Front skin of a dummy's abdomen, which turns ±30° with the chest over a fixed pelvis. Datum: the turning axis, at the height of the fixing screws.

- Two rails, with outer faces at X ±123 and middles 52 mm ahead of the axis, have M4 threads from the side at datum height.
- A similar rear skin hangs on its own two screws, and meets this one in the plane of the axis.
- Neither skin may rock when leaned on with 20 N, though each has only two screws, in line.
- The pelvis's rim lies on a bowl round the axis: radius 70 at 113 mm below the datum, 121 at 95 below, 146 at 58 below. It must not be touched.
- The chest's hem hangs in front, 53 mm above the datum in the middle and 108 at the sides; no gap may show under it.
- Ten a year, removable.

Two screws in line make a hinge, and that is the main problem here. I leave the screws where the rails are and key the two skins together. On each side a tongue 7 wide, 4 thick and 8 long crosses the seam into a slot in the rear skin, with 0.2 mm of play above and below. Its tip is tapered to find the slot.

The lower edge is cut by a bowl of the same form as the pelvis's, but 5 mm higher. A surface of revolution keeps its gap at every angle of turn. Where the bowl is steep, the wall turns in along it. At the front the bowl cuts the wall at a slant and leaves a thin edge, which carries nothing.

The top reaches 119 mm over the datum, behind the chest's hem all the way round. The wall is 3 mm of laser-sintered PA12, which forms skin, posts and tongues in one piece without a mould.

The part in CadQuery (millimetres):

```python
"""Belly. Z = 0 lies 229 below the datum, on the turning axis, and the front faces -Y."""

import math
import cadquery as cq

LEFT, RIGHT = 1, -1
WALL = 3
SEAM = 0.4  # between the front and rear halves of a shell
ABDOMEN_ROWS = ((115, 116, -96, 100, 2.4), (135, 134, -106, 105, 2.5), (165, 143, -113, 107, 2.7), (198, 150, -114, 106, 2.8), (216, 152, -109, 105, 2.8), (226, 153, -116, 104, 2.8),
                (236, 153, -121, 104, 2.8), (250, 152, -114, 102, 2.8), (268, 150, -105, 100, 2.9), (310, 145, -101, 97, 3), (348, 143, -100, 97, 3))
WAIST_BOWL = ((70, 121), (100, 126), (121, 139), (135, 156), (146, 176), (175, 240))
BELLY_WELL = 16
SEAM_LUG_X, SEAM_LUG_L, SEAM_LUG_H = 140, 22, 12  # the lug inside the wall that the seam parts: its inner face, length and height
TONGUE_W = 7
TONGUE_L = 8
TONGUE_T = 4
TONGUE_LEAD = 1
CLEAR_4 = 4.5
WELL_FLOOR = 6
RAIL_X = 118
RAIL_Y = 52
RAIL_T = 10
BELLY_SCREW_Z = 229


def row_gap(a, b):
    """The step between two rows: how far they lie apart in height and in outline."""
    return math.hypot(b[0] - a[0], max(abs(v - u) for u, v in zip(a[1:5], b[1:5])))


def running(steps):
    """The distance run at the start and after each step."""
    run = [0]
    for step in steps:
        run.append(run[-1] + step)
    return run


def step_at(run, s):
    """The index of the step that holds distance s."""
    return min(sum(r <= s for r in run), len(run) - 1) - 1


def faired(rows, count=240):
    """Rows at fine steps, on curves that pass through the given ones without overshooting them."""
    steps = [row_gap(a, b) for a, b in zip(rows, rows[1:])]
    rates = [[(v - u) / h for u, v in zip(a, b)] for a, b, h in zip(rows, rows[1:], steps)]
    slopes = [rates[0], *([2 * p * q / (p + q) if p * q > 0 else 0 for p, q in zip(a, b)] for a, b in zip(rates, rates[1:])), rates[-1]]
    run, fine = running(steps), []
    for i in range(count + 1):
        s = run[-1] * i / count
        k = step_at(run, s)
        h, t = steps[k], (s - run[k]) / steps[k]
        fine.append([(1 + 2 * t) * (1 - t) ** 2 * a + t * (1 - t) ** 2 * h * p + t * t * (3 - 2 * t) * b + t * t * (t - 1) * h * q
                     for a, b, p, q in zip(rows[k], rows[k + 1], slopes[k], slopes[k + 1])])
    return fine


def hollowed(fine, wall):
    """The rows of the room inside a wall. It runs out past the open ends."""
    room = []
    for row in fine:
        near = [(other, math.sqrt(wall**2 - (other[0] - row[0]) ** 2)) for other in fine if abs(other[0] - row[0]) < wall]
        room.append([row[0], *(way * max(way * other[k] + thick for other, thick in near) for k, way in ((1, 1), (2, -1), (3, 1), (4, -1))), *row[5:]])
    room[0][0] -= 1
    room[-1][0] += 1
    return room


def evenly(points, count, gap):
    """So many points at even steps along a run of points."""
    run = running(gap(a, b) for a, b in zip(points, points[1:]))
    for i in range(count):
        s = run[-1] * i / (count - 1)
        k = step_at(run, s)
        yield [u + (v - u) * (s - run[k]) / (run[k + 1] - run[k]) for u, v in zip(points[k], points[k + 1])]


def section(z, x0, x1, y0, y1, fullness, mid, knots=6):
    """A closed outline at height z that is widest at y = mid: an ellipse at fullness 2."""
    points = []
    for quarter in range(4):
        turns = [(quarter + k / 60) * math.pi / 2 for k in range(61)]
        arc = [((x0 + x1) / 2 + (x1 - x0) / 2 * math.copysign(abs(math.cos(t)) ** (2 / fullness), math.cos(t)),
                mid + ((y1 if quarter < 2 else y0) - mid) * abs(math.sin(t)) ** (2 / fullness), z) for t in turns]
        points += list(evenly(arc, knots + 1, math.dist))[:-1]
    points = points[knots + 2:] + points[:knots + 2]
    edge = cq.Edge.makeSpline([cq.Vector(*p) for p in points], periodic=True, parameters=list(range(len(points) + 1)))
    return cq.Wire.assembleEdges([edge])


def skin(rows, wall=0, sections=24):
    """The smooth solid through a table of rows, or with wall, the room inside it."""
    fine = faired([(r[0], -r[1], *r[1:], 0) for r in rows])
    fine = hollowed(fine, wall) if wall else fine
    stations = evenly(fine, sections, row_gap)
    return cq.Workplane(obj=cq.Solid.makeLoft([section(*row) for row in stations]))


FAR = 300
RAIL_FACE = RAIL_X + RAIL_T / 2
SEAT = RAIL_FACE + 3  # of the screws that go into the rails from the sides


def screw_rod(side, start, end, d):
    """A round bar on the axis of a side's front rail screw, between two distances from the middle."""
    return (
        cq.Workplane("YZ", origin=(side * start, -RAIL_Y, BELLY_SCREW_Z))
        .circle(d / 2)
        .extrude(side * (end - start))
    )


# The room inside the shell, less the screw posts and the seam lugs
room = skin(ABDOMEN_ROWS, WALL, sections=32)
for side in (LEFT, RIGHT):
    lug = (
        cq.Workplane("YZ", origin=(side * SEAM_LUG_X, 0, BELLY_SCREW_Z))
        .rect(SEAM_LUG_L, SEAM_LUG_H)
        .extrude(side * (FAR - SEAM_LUG_X))
    )
    room = room.cut(screw_rod(side, SEAT - 3, SEAT + FAR / 2, BELLY_WELL + 2 * WALL)).cut(lug)

lip = [(r - WALL, z + 2) for r, z in WAIST_BOWL[2:]]  # where the bowl is steep, the wall turns in along it
room = room.cut(
    cq.Workplane("XZ")
    .moveTo(*lip[0])
    .spline(lip[1:], includeCurrent=True)
    .lineTo(FAR, lip[-1][1])
    .lineTo(FAR, 0)
    .lineTo(lip[0][0], 0)
    .close()
    .revolve(360, (0, 0, 0), (0, 1, 0))
    .rotate((0, 0, 0), (0, 0, 1), 90)
)

belly = skin(ABDOMEN_ROWS, sections=32).cut(room)

# A counterbore from outside down to each screw's seat, and the hole on through its floor
for side in (LEFT, RIGHT):
    belly = belly.cut(screw_rod(side, SEAT, SEAT + FAR / 2, BELLY_WELL))
    belly = belly.cut(screw_rod(side, SEAT, SEAT - WELL_FLOOR - 3, CLEAR_4))

waist_bowl = (
    cq.Workplane("XZ")
    .moveTo(*WAIST_BOWL[0])
    .spline(WAIST_BOWL[1:], includeCurrent=True)
    .lineTo(WAIST_BOWL[-1][0], 2 * FAR)
    .lineTo(0, 2 * FAR)
    .lineTo(0, WAIST_BOWL[0][1])
    .close()
    .revolve(360, (0, 0, 0), (0, 1, 0))
    .rotate((0, 0, 0), (0, 0, 1), 40)
)
belly = belly.intersect(waist_bowl)

# Keep the front half
belly = belly.cut(
    cq.Workplane("XY", origin=(0, -SEAM / 2, 0)).box(2 * FAR, FAR, 6 * FAR, centered=(True, False, True))
)

flank = [(-SEAM / 2, TONGUE_T / 2), (TONGUE_L - TONGUE_LEAD, TONGUE_T / 2), (TONGUE_L, TONGUE_T / 2 - TONGUE_LEAD)]
for side in (LEFT, RIGHT):
    tongue = (
        cq.Workplane("YZ", origin=(side * SEAM_LUG_X, 0, BELLY_SCREW_Z))
        .polyline(flank + [(y, -z) for y, z in flank[::-1]])
        .close()
        .extrude(side * TONGUE_W)
    )
    belly = belly.union(tongue)

result = belly
```
